We need the cloth panel on the wearer's side of an assist suit's right arm unit. It keeps fingers off a gas spring and its pins.

Measure x from the shoulder swivel, y from the arm's middle plane toward the wearer, z up. The arm starts at x = 60, z = 0 and rises at 10° in the cover's rest shape. Its plates reach y = 16.1, and a pin's end near x = 213 reaches y = 20.7. A block carries the arm cradle: 47.6 mm long, 12.7 mm high, centred 224 mm along the arm, standing from y = 16.1 to 25.7. A strap crosses the block in a channel whose floor is at y = 23.7.

The neighbouring panels meet this one at x = 162 and at y = 0. The cover must come off for washing with the cradle left on, and must not creep along the arm. 500 a year.

The cradle block pokes through this side, and that settles the panel's shape. It is 1 mm cover fabric, stretched over a form and trimmed at its seams.

The side lies at y = 22 outside and 21 inside, just clear of the pin's end at 20.7. Top and bottom climb slightly faster than the arm, at about 12° overall.

Round the block the cloth rises into a short neck. It leaves the side about 1.6 mm clear of the block and narrows at 20° to about 0.7 mm at its rim. Hugging the block like this keeps the sleeve from creeping. The rim stops at y = 23.7, level with the channel's floor, so the strap passes freely.

The panel ends at x = 281, through the middle of the neck. It therefore holds only half of the neck, and the cover can open round the block without the cradle coming off.

CAD program (build123d, mm):

```python
"""Right sleeve inner."""

import functools
import math
from collections import namedtuple
from build123d import *

ABOVE = (Align.CENTER, Align.CENTER, Align.MIN)
BELOW = (Align.CENTER, Align.CENTER, Align.MAX)
Z = Vector(0, 0, 1)
FOOT_X = 123
LINK_LENGTH = 100
TURN = 57  # the knuckle, inward from the link's line
REACH = 60  # lift axis from the shoulder swivel
LIFT = 100  # from hanging along the strut; at 90 the arm lies along x, so here it rises at 10
CUFF_AT = 224
FLANGE = 1  # of every bush
END_PLAY = 0.1
KNUCKLE_WIDTH = 24
SHEET = 3.04
GAP = KNUCKLE_WIDTH / 2 + FLANGE + END_PLAY  # half the room between the side plates
BLOCK_L = 47.6
BLOCK_W = 12.7
BLOCK_T = 9.525
CHANNEL = (26.5, 2)  # in the cradle block, for the cuff's strap
PAD_W = 100
PAD_H = 140
PAD_R = 20
CUSHION_T = 22
CUSHION_R = 9
CLOTH = 1
ELBOW_R = 34
SLEEVE_ROWS = [  # along link and arm from the shoulder swivel; the sides are outer and inner
    (-125, -22, 22, -39, 0, 43, 4), (-98, -23, 23, -40, 0, 43, 4), (-60, -23, 23, -45, 0, 40, 4), (-20, -23, 23, -53, 0, 37, 4),
    (0, -27, 22, -53, 0, 37, 4), (22, -24, 22, -48, 0, 38, 4), (45, -23, 23, -44, 2, 45, 4), (80, -23, 23, -42, 5, 46, 4), (115, -22, 22, -27, 10, 45, 3.8),
    (150, -22, 22, -17, 16, 44, 3.4), (200, -22, 22, -3, 24, 49, 3.4), (255, -22, 22, 6, 35, 66, 3.2), (314, -21, 21, 19, 44, 73, 3.4)]
SLEEVE_EDGE = 9
SEAM_LINK, SEAM_ARM = 19, 162  # ahead of the shoulder swivel; the panels are set on forms in place of darts, and butted with a flatlock seam
PLEATS = [(25, 14.5, -28, 27), (104, 17.7, -18, 28), (125, 17.7, -12, 28), (146, 17.7, -5, 32)]
PLEAT_GAP, PLEAT_R, PLEAT_FLOOR = 2, 3, 0.8
NECK_BORE, NECK_END = 20.5, -55  # the strut leaves the cover through a short cuff
FLARE, FLARE_FROM, FLARE_RIM = 20, 17, 3.1  # the neck that hugs the cradle block and keeps the sleeve in place
LOBE_ROWS = [  # across the back; the sides are the lower and upper edge, along the strut
    (-20, -30, 62, -12, 0, 12, 4), (18, -30, 62, -12, 0, 12, 4), (60, -31, 86, -13, 0, 19, 3.4), (100, -32, 108, -14, 0, 24, 3.4),
    (122, -32, 115, -14, 0, 24, 3.4), (140, -31, 90, -13, 0, 22, 3.4)]
LOBE_EDGE, MOUTH_AT, MOUTH_BORE = 9, 114, 23.5
PANEL_ROWS = [(-33, -43, 43, -24, 0, 24, 4), (10, -33, 33, -25, 0, 25, 4), (64, -17, 17, -20, 0, 20, 4)]  # up the middle panel
PANEL_EDGE = 7
LINING_FROM = (62, 42)  # sewn on by its outer edge only, so that the hip cover slips off the struts


def cos(degrees):
    return math.cos(math.radians(degrees))


def sin(degrees):
    return math.sin(math.radians(degrees))


def spot(place, *point):
    return (place * Pos(*point)).position


def heading(place, *way):
    return spot(place, *way) - place.position


def turned(way, axis, degrees):
    return way.rotate(Axis((0, 0, 0), axis), degrees)


ARM_IN_KNUCKLE = Pos(REACH, 0, 0) * Rot(0, 90 - LIFT, 0)


def across(place, x, y, z):
    """At that point, with z pointing away from the middle plane y = 0."""
    return place * Pos(x, y, z) * Rot(-math.copysign(90, y), 0, 0)


def eased(rows, at):
    """The row at that place, on curves that pass through the given rows and never overshoot them."""
    rates = [[(v - u) / (b[0] - a[0]) for u, v in zip(a, b)] for a, b in zip(rows, rows[1:])]
    slopes = [rates[0], *([2 * p * q / (p + q) if p * q > 0 else 0 for p, q in zip(a, b)] for a, b in zip(rates, rates[1:])), rates[-1]]
    k = max(i for i in range(len(rows) - 1) if rows[i][0] <= at or not i)
    h = rows[k + 1][0] - rows[k][0]
    t = (at - rows[k][0]) / h
    return [(1 + 2 * t) * (1 - t) ** 2 * a + t * (1 - t) ** 2 * h * p + t * t * (3 - 2 * t) * b + t * t * (t - 1) * h * q
            for a, b, p, q in zip(rows[k], rows[k + 1], slopes[k], slopes[k + 1])]


def pillow(rows, place, edge, wall):
    """A smooth body through rows, with both ends rounded by edge; with a wall, the room inside it. place gives the frame of each row.
    It has four Bezier faces between each two rows, which meet without a crease."""
    first, last = rows[0][0], rows[-1][0]
    marks = [first + edge, *(row[0] for row in rows[1:-1]), last - edge]
    rim = [(edge * (1 - sin(a)), edge * (1 - cos(a))) for a in (90, 60, 30)]
    stations = [*((first + along, inset) for along, inset in rim), *((a + (b - a) * k / 3, 0) for a, b in zip(marks, marks[1:]) for k in range(3)),
                (marks[-1], 0), *((last - along, inset) for along, inset in rim[::-1])]

    def ring(at, inset):
        _, one, other, low, mid, high, full = eased(rows, at)
        plane, corner, flat = Plane(place(at)), 2 ** (-1 / full), full / 4 - 0.45
        handle = 1.2 * (1 - corner)
        top = [Vector(p) for p in ((corner, corner), (corner - handle, corner + handle), (flat, 1), (-flat, 1), (handle - corner, corner + handle))]
        return [plane.origin + plane.y_dir * ((one + other) / 2 + u * ((other - one) / 2 - inset)) + plane.z_dir * (mid + v * ((high - mid if v > 0 else mid - low) - inset))
                for u, v, _ in (turned(p, Z, angle) for angle in (0, 90, 180, 270) for p in top)]

    def inward(i, k):
        if i in (0, len(rings) - 1):
            return heading(place(stations[i][0]), -1 if i else 1, 0, 0)
        along = (rings[i + 1][k] - rings[i][k]).normalized() + (rings[i][k] - rings[i - 1][k]).normalized()
        around = (rings[i][k + 1 - len(rings[i])] - rings[i][k]).normalized() + (rings[i][k] - rings[i][k - 1]).normalized()
        return along.cross(around).normalized()

    rings = [ring(*station) for station in stations]
    net = [[p + inward(i, k) * wall for k, p in enumerate(points)] * 2 for i, points in enumerate(rings)]
    quarters = range(0, 20, 5)
    sides = [Face.make_bezier_surface([[a, (b * 18 - a * 5 - c * 9 + d * 2) / 6, (c * 18 - d * 5 - b * 9 + a * 2) / 6, d] for a, b, c, d in list(zip(*net[i:i + 4]))[k:k + 6]])
             for i in range(0, len(net) - 1, 3) for k in quarters]
    ends = [Face(Wire([Edge.make_bezier(*points[k:k + 6]) for k in quarters])) for points in (net[0], net[-1])]
    return Solid(Shell([*sides, *ends])).fix()


def round_the_shoulder(along):
    """The sleeve's middle line in the right knuckle's coordinates: along the link, round the corner and along the arm."""
    reach = ELBOW_R * math.tan(math.radians(TURN / 2))
    if abs(along) >= reach:
        return Rot(0, 0, -TURN if along < 0 else 0) * Pos(along, 0, 0)
    return Pos(reach, ELBOW_R, 0) * Rot(0, 0, TURN * (along - reach) / (2 * reach)) * Pos(0, -ELBOW_R, 0)


def pleat(along, half, low, high, wall):
    """The room inside a fold, with its round floor."""
    with BuildPart() as fold:
        with BuildSketch(Plane.YZ.offset(along)):
            Rectangle(60, 140)
            with Locations((0, (low + high) / 2)):
                RectangleRounded(2 * (half - wall), high - low - 2 * wall, PLEAT_R - wall, mode=Mode.SUBTRACT)
        extrude(amount=PLEAT_GAP / 2 + wall, both=True)
        fillet([edge for face in fold.faces().filter_by(Plane.YZ) for edge in face.inner_wires()[0].edges()], PLEAT_FLOOR + wall)
    return fold.part


@functools.cache
def sleeve_body(wall):
    """The arm's cover, with its pleats, a neck for the strut and a flared one for the cradle's block."""
    with BuildPart() as body:
        add(pillow(SLEEVE_ROWS, round_the_shoulder, SLEEVE_EDGE, wall))
        add([pleat(*row, wall) for row in PLEATS], mode=Mode.SUBTRACT)
        if not wall:  # the cloth bends round the lips of each fold
            flanks = [face for face in body.faces().filter_by(Plane.YZ) if face.inner_wires()]
            fillet([edge for face in flanks for edge in face.outer_wire().edges()], CLOTH)
        with Locations(Rot(0, 0, -TURN) * Pos(-LINK_LENGTH, 0, -20)):
            Cylinder(NECK_BORE / 2 + CLOTH - wall, 45 - wall, align=BELOW)
        with BuildSketch(Plane(across(ARM_IN_KNUCKLE, CUFF_AT, FLARE_FROM, 0))):
            rim = FLARE_RIM + CLOTH - wall
            RectangleRounded(BLOCK_L + 2 * rim, BLOCK_W + 2 * rim, rim + 1.4)
        extrude(amount=11 - wall, taper=FLARE)
    return body.part


@functools.cache
def hip_body(wall):
    """The hip cover: two lobes, each with a mouth for its strut, and the middle panel."""
    with BuildPart() as body:
        add(pillow(LOBE_ROWS, lambda x: Pos(x, 0, 0), LOBE_EDGE, wall))
        with Locations(Pos(FOOT_X, MOUTH_AT - 30 + wall, 0) * Rot(-90, 0, 0) * Rot(0, 0, 45)):
            Cylinder(MOUTH_BORE / 2 + CLOTH - wall, 45 - 2 * wall, align=ABOVE)
        split(bisect_by=Plane.YZ)
        mirror(about=Plane.YZ)
        add(pillow(PANEL_ROWS, lambda y: Rot(0, 0, 90) * Pos(y, 0, 0), PANEL_EDGE, wall))
    return body.part


@functools.cache
def cushion_body(wall):
    with BuildPart() as body:
        with BuildSketch(Plane.XY.offset(-CUSHION_T + wall)):
            RectangleRounded(PAD_W - 2 * wall, PAD_H - 2 * wall, PAD_R - wall)
        extrude(amount=CUSHION_T + 10 - 2 * wall)
        fillet(body.faces().sort_by(Axis.Z)[0].edges(), CUSHION_R - wall)
    return body.part


FAR = 400
CRADLE_NECK = GAP + SHEET + BLOCK_T - CHANNEL[1]
SEAM_HEEL, SEAM_TIP = LINK_LENGTH * sin(TURN), spot(ARM_IN_KNUCKLE, CUFF_AT, 0, 0).X  # a seam runs through the middle of each neck
Panel = namedtuple("Panel", "body low high")  # what lies of a body's skin between two corners
PANELS = {
    "link top": Panel(sleeve_body, (-FAR, 0, 0), (SEAM_LINK, FAR, FAR)),
    "link bottom": Panel(sleeve_body, (-FAR, 0, NECK_END), (SEAM_LINK, SEAM_HEEL, 0)),
    "link heel": Panel(sleeve_body, (-FAR, SEAM_HEEL, NECK_END), (SEAM_LINK, FAR, 0)),
    "gaiter outer": Panel(sleeve_body, (-FAR, -FAR, -FAR), (SEAM_ARM, 0, FAR)),
    "gaiter inner": Panel(sleeve_body, (SEAM_LINK, 0, -FAR), (SEAM_ARM, FAR, FAR)),
    "sleeve outer": Panel(sleeve_body, (SEAM_ARM, -FAR, -FAR), (FAR, 0, FAR)),
    "sleeve inner": Panel(sleeve_body, (SEAM_ARM, 0, -FAR), (SEAM_TIP, CRADLE_NECK, FAR)),
    "sleeve tip": Panel(sleeve_body, (SEAM_TIP, 0, -FAR), (FAR, CRADLE_NECK, FAR)),
    "hip cover": Panel(hip_body, (-FAR, -FAR, 0), (FAR, MOUTH_AT, FAR)),
    "hip lining": Panel(hip_body, (*LINING_FROM, -FAR), (FAR, MOUTH_AT, 0)),
    "cushion cover": Panel(cushion_body, (-FAR, -FAR, -FAR), (FAR, FAR, 0)),
}


def between(low, high):
    return Solid.make_box(*(b - a for a, b in zip(low, high)), Plane(low))


@functools.cache
def skin(body):
    with BuildPart() as cloth:
        add(body(0))
        add(body(CLOTH), mode=Mode.SUBTRACT)
    return cloth.part


@functools.cache
def cloth_panel(name):
    body, low, high = PANELS[name]
    with BuildPart() as panel:
        add(skin(body))
        add(between(low, high), mode=Mode.INTERSECT)
    return panel.part


def rounded(corners):
    """An outline from its (x, y, radius) corners."""
    with BuildSketch() as outline:
        Polygon(*[c[:2] for c in corners], align=None)
        for x, y, radius in corners:
            if radius:
                fillet(outline.vertices().sort_by_distance((x, y, 0))[0], radius)
    return outline.sketch


def lathed(profile):
    """A body of revolution about z, from its (diameter, z) corners; a third number rounds that corner."""
    with BuildPart() as body:
        with BuildSketch(Plane.XZ):
            add(rounded([(d / 2, z, sum(radius)) for d, z, *radius in profile]))
        revolve(axis=Axis.Z)
    return body.part


def ring(bore, outside, thick):
    return lathed([(bore, 0), (outside, 0), (outside, thick), (bore, thick)])


result = cloth_panel('sleeve inner')
```
